The pad closes a proportional gas valve, and it is also the plunger's lower stop. It sits in the lower face of a stainless steel nose, 11 mm in diameter and 3 mm thick, flush with that face.

Below it, on the same axis, is a steel seat with a 3.8 mm hole and a 5.5 mm outside, both edges rounded to 0.25 mm. When shut, the pad is pushed 0.1 mm onto the seat. The closing force is 12.7 N at 5 bar and 21 N during the 10 bar proof test.

The pad lifts off and lands again all day in dry air, nitrogen, argon or carbon dioxide. The surroundings reach 60 °C and a warm coil sits above. It must not drop out or creep out of the nose. 3,000 a year.

A pad that both seals and stops the plunger has to be soft enough to follow the seat and firm enough not to be cut. FKM of 75 Shore A does this and stands the coil's warmth. It is moulded and vulcanised straight into the nose, against a lapped mould face, so the sealing face comes out flat and flush.

The face is 7.2 mm across, 0.85 past the seat all round. The pad is 1.5 mm thick: the 0.1 of sink is then only 7% of its depth, and 1.5 mm of steel remains behind it.

With the rubber wrapped 0.1 onto the rounded seat, contact is about 11 mm², so the pressure is 1.2 MPa in service and 1.9 at proof.

The sides widen to 7.8 mm at the root. This dovetail holds the pad even if the bond lets go.

CAD program (OpenSCAD, mm):

```openscad
// Seal pad. z = 0 is the upper face of the 3 mm nose; the sealing face looks down, at z = -3.

$fn = 96;

pad_d = 7.2;
pad_root_d = 7.8;
pad_t = 1.5;
poppet_h = 3;

translate([0, 0, -poppet_h])
    cylinder(h = pad_t, d1 = pad_d, d2 = pad_root_d);
```
